The body of a passive linear guide axis, 45 mm wide, 45 mm high and 398 mm long, holds a ball rail and is clamped to a machine; 5,000 are needed a year. Heights count from its flat underside, widths from the middle. The rail is 12 mm wide, lies at 10 mm and has sixteen M3 screws at 25 mm pitch. Its carriage fills ±13.5 mm from 13 mm up, where its runner block is, ±18.2 mm from 21.5 to 28.5 mm, and ±16 mm from there to 35 mm; a 12.6 mm neck leaves through the top. A 26 mm steel cover strip lies at 44.3 mm, held by magnets 3 x 1 mm at ±11.2 mm. End caps take four M3 screws at ±18.5 mm, heights 11 and 39.5 mm. In each cap a 9.7 mm plug at 12.2 mm reaches 0.3 mm into the profile's end, and two set screws clamp the strip to the slot's lips with 190 N each. Side clamps need grooves 4.2 wide at the mouth and 2.6 deep from 3.5 mm up; switch brackets need a 5 mm dovetail, 2 mm deep, at 24.5 mm. The carriage brings 600 N down, or 300 N sideways at 54 mm, which makes 11.6 Nm of roll about the balls at 15.2 mm. A 1 mm probe must not enter.

Every groove runs the full length, so an extrusion in 6063-T6 gives them all from one die; anodising protects the surface. The rail's seat needs more accuracy than that. It is extruded with stock and milled 12.3 mm wide, with one side as a 1.3 mm high reference edge.

The rail's threads have 4.8 mm of floor. They are cut from below through 4 mm holes, since a tool from above would have to reach 35 mm down through the slot. Three chambers stiffen the floor in torsion.

The slot is 14 mm wide, which gives the neck 0.7 mm on each side and lets the strip overlap each lip by 6 mm. One-millimetre lead-ins at the slot's ends centre the neck as the carriage is pushed on. Slit screw channels in the corners are tapped M3 for the caps, so they need no separate drilling positions. The strip's recess is 27 mm wide, and its 0.5 mm side gaps keep the probe out.

The model, in build123d:

```python
"""Profile."""

from math import radians, tan
from build123d import *

STOCK = 0.4  # left on cast and extruded faces that are milled
LEAD_IN = 0.3
RISING = (Align.CENTER, Align.CENTER, Align.MIN)
SIZE, PROFILE_L, CORNER_R, DIE_R = 45, 398, 1, 0.4  # the underside is flat
HALF, END_X = SIZE / 2, PROFILE_L / 2
CLAMP_GROOVE_Z, CLAMP_GROOVE_W, CLAMP_GROOVE_DEEP = 3.5, 4.2, 2.6  # takes the mounting clamps
LEDGE_W, LEDGE_STEP = 1.4, 0.4
LINE_Z, LINE_DEEP = 11.7, 0.5
SENSOR_GROOVE_Z, SENSOR_GROOVE_W, SENSOR_GROOVE_DEEP = 24.5, 5, 2  # takes the sensor brackets
DOVETAIL = 45  # they hook behind its lips, which are undercut at this angle
TOP_GROOVE_YS, TOP_GROOVE_W = (15.7, 17.8), 0.8  # too narrow for the 1 mm probe of IP40
RECESS_W, STRIP_Z = 27, 44.3  # the strip lies in this recess; the top grooves are as deep
SLOT_W, LIP_Z = 14, 40  # the slide's neck runs in this slot, and the lips bear the strip's clamps
SLOT_LEAD = 1  # at both ends of the slot; it centres the neck before the runner block meets the rail
WALL, GROOVE_WALL = 2.7, 1.6
FLOOR_Z, SEAT_Z, RIDGE_W, EDGE_H, SEAT_PLAY = 7.2, 10, 15.2, 2, 0.3  # the rail's seat and reference edge
SEAT_LEAD = 0.7  # what milling leaves of the extruded trough's slope leads the rail into its seat
ACCESS_D = 4  # the rail's threads are drilled and tapped from below, through these holes in the underside
CHAMBER_Z, CHAMBER_H, CHAMBER_R = 3.5, 3.4, 1  # three chambers stiffen the floor in torsion
MID_CHAMBER_W, SIDE_CHAMBER_W, SIDE_CHAMBER_Y = 11, 10, 12.4
CAP_SCREW_Y, CAP_SCREW_ZS = 18.5, (11, 39.5)
CHANNEL_D, CHANNEL_SLIT, CHANNEL_BOSS_D, CHANNEL_THREAD = 2.5, 1.5, 6.2, 10  # screw channels, tapped M3
MAGNET_W = 3
MAGNET_T = 1
MAGNET_Y = 11.2
MAGNET_PLAY = 0.2
NOTCH_Z, NOTCH_DEEP, NOTCH_D, NOTCH_FLAT = 7, 1, 20, 4  # room for the plug's tip in each end of the rail's seat
RAIL_W = 12
RAIL_HOLES = 16
RAIL_PITCH = 25
RAIL_XS = [(k - (RAIL_HOLES - 1) / 2) * RAIL_PITCH for k in range(RAIL_HOLES)]
CAP_SCREWS = [(side * CAP_SCREW_Y, z) for side in (-1, 1) for z in CAP_SCREW_ZS]


def profile_section():
    """The section as extruded, with stock in the rail's seat."""
    inner, behind = HALF - WALL, HALF - SENSOR_GROOVE_DEEP - GROOVE_WALL
    mouth = SENSOR_GROOVE_W / 2 - DIE_R / tan(radians(DOVETAIL / 2)) + DIE_R  # before its lips are rounded
    root = mouth + SENSOR_GROOVE_DEEP / tan(radians(DOVETAIL))
    jog, boss_y, trough = root + DIE_R, CAP_SCREW_Y - CHANNEL_BOSS_D / 2, RAIL_W / 2 + SEAT_LEAD
    with BuildSketch() as room:
        Polygon((0, SEAT_Z + STOCK), (trough - EDGE_H + STOCK, SEAT_Z + STOCK), (trough, SEAT_Z + EDGE_H),
                (RIDGE_W / 2, SEAT_Z + EDGE_H), (RIDGE_W / 2, FLOOR_Z), (boss_y, FLOOR_Z), (boss_y, CAP_SCREW_ZS[0]),
                (inner, CAP_SCREW_ZS[0]), (inner, SENSOR_GROOVE_Z - jog - WALL), (behind, SENSOR_GROOVE_Z - jog),
                (behind, SENSOR_GROOVE_Z + jog), (inner, SENSOR_GROOVE_Z + jog + WALL), (inner, CAP_SCREW_ZS[1]),
                (boss_y, CAP_SCREW_ZS[1]), (boss_y, LIP_Z), (SLOT_W / 2, LIP_Z), (SLOT_W / 2, SIZE), (0, SIZE), align=None)
        fillet(room.vertices().filter_by(lambda v: v.X > 0 and v.Y < SIZE and all(abs(v.Y - z) > 1e-6 for z in CAP_SCREW_ZS)), DIE_R)
        with Locations(*[(CAP_SCREW_Y, z) for z in CAP_SCREW_ZS]):
            Circle(CHANNEL_BOSS_D / 2, mode=Mode.SUBTRACT)
    with BuildSketch() as section:
        Rectangle(HALF, SIZE, align=Align.MIN)
        fillet(section.vertices().group_by(Axis.X)[-1], CORNER_R)
        add(room.sketch, mode=Mode.SUBTRACT)
        with Locations((0, SIZE)):
            RectangleRounded(RECESS_W, 2 * (SIZE - STRIP_Z), DIE_R, mode=Mode.SUBTRACT)
        with Locations((HALF, SENSOR_GROOVE_Z)):
            Polygon((0, -mouth), (0, mouth), (-SENSOR_GROOVE_DEEP, root), (-SENSOR_GROOVE_DEEP, -root), align=None, mode=Mode.SUBTRACT)
        fillet(section.vertices().filter_by(lambda v: v.X > inner and abs(v.Y - SENSOR_GROOVE_Z) < jog), DIE_R)
        with Locations((HALF, CLAMP_GROOVE_Z + (CLAMP_GROOVE_W + LEDGE_STEP) / 2)):
            RectangleRounded(2 * CLAMP_GROOVE_DEEP, CLAMP_GROOVE_W - LEDGE_STEP, DIE_R, mode=Mode.SUBTRACT)
        with Locations((HALF, CLAMP_GROOVE_Z + LEDGE_STEP)):
            Rectangle(2 * LEDGE_W, 2 * LEDGE_STEP, mode=Mode.SUBTRACT)
        with Locations((HALF, LINE_Z)):
            RegularPolygon(LINE_DEEP, 4, mode=Mode.SUBTRACT)
        with Locations(*[(y, SIZE) for y in TOP_GROOVE_YS]):
            SlotOverall(2 * (SIZE - STRIP_Z), TOP_GROOVE_W, rotation=90, mode=Mode.SUBTRACT)
        with Locations((MAGNET_Y, STRIP_Z)):
            Rectangle(MAGNET_W + 2 * MAGNET_PLAY, 2 * (MAGNET_T + MAGNET_PLAY), mode=Mode.SUBTRACT)
        for z, toward in zip(CAP_SCREW_ZS, (135, -135)):
            with Locations(Location((CAP_SCREW_Y, z), toward)):
                Circle(CHANNEL_D / 2, mode=Mode.SUBTRACT)
                Rectangle(CHANNEL_BOSS_D, CHANNEL_SLIT, align=(Align.MIN, Align.CENTER), mode=Mode.SUBTRACT)
        with Locations((SIDE_CHAMBER_Y, CHAMBER_Z)):
            RectangleRounded(SIDE_CHAMBER_W, CHAMBER_H, CHAMBER_R, mode=Mode.SUBTRACT)
        mirror(about=Plane.YZ)
        with Locations((0, CHAMBER_Z)):
            RectangleRounded(MID_CHAMBER_W, CHAMBER_H, CHAMBER_R, mode=Mode.SUBTRACT)
    return section.sketch


section = profile_section()
with BuildPart() as profile:
    with BuildSketch(Plane.YZ):
        add(section)
    extrude(amount=END_X, both=True)
    # The slot's lead-ins
    with BuildSketch(Plane.XY.offset(LIP_Z)):
        with Locations((-END_X, 0), (END_X, 0)):
            RegularPolygon(SLOT_W / 2 + SLOT_LEAD, 4)
    extrude(amount=SIZE - LIP_Z, mode=Mode.SUBTRACT)
    # The rail's seat; its +Y side is the reference edge
    with Locations((0, -SEAT_PLAY / 2, SEAT_Z)):
        Box(PROFILE_L, RAIL_W + SEAT_PLAY, 2 * EDGE_H, align=RISING, mode=Mode.SUBTRACT)
    with Locations(*[(x, 0, SEAT_Z) for x in RAIL_XS]):
        CounterSinkHole(3 / 2, 3 / 2 + LEAD_IN / 2, SEAT_Z - CHAMBER_Z, 90)
    with Locations(*[Plane((x, 0, 0), z_dir=(0, 0, -1)) for x in RAIL_XS]):
        CounterSinkHole(ACCESS_D / 2, ACCESS_D / 2 + LEAD_IN, CHAMBER_Z, 90)
    for end in (-1, 1):
        with BuildSketch(Plane.YZ.offset(end * END_X)):
            with Locations(*CAP_SCREWS):
                Circle(3 / 2)
        extrude(amount=-end * CHANNEL_THREAD, mode=Mode.SUBTRACT)
        with BuildSketch(Plane.XY.offset(NOTCH_Z)):
            with Locations((end * (END_X - NOTCH_DEEP + NOTCH_D / 2), 0)):
                SlotCenterToCenter(NOTCH_FLAT, NOTCH_D, rotation=90)
        extrude(amount=SIZE, mode=Mode.SUBTRACT)

result = profile.part
```
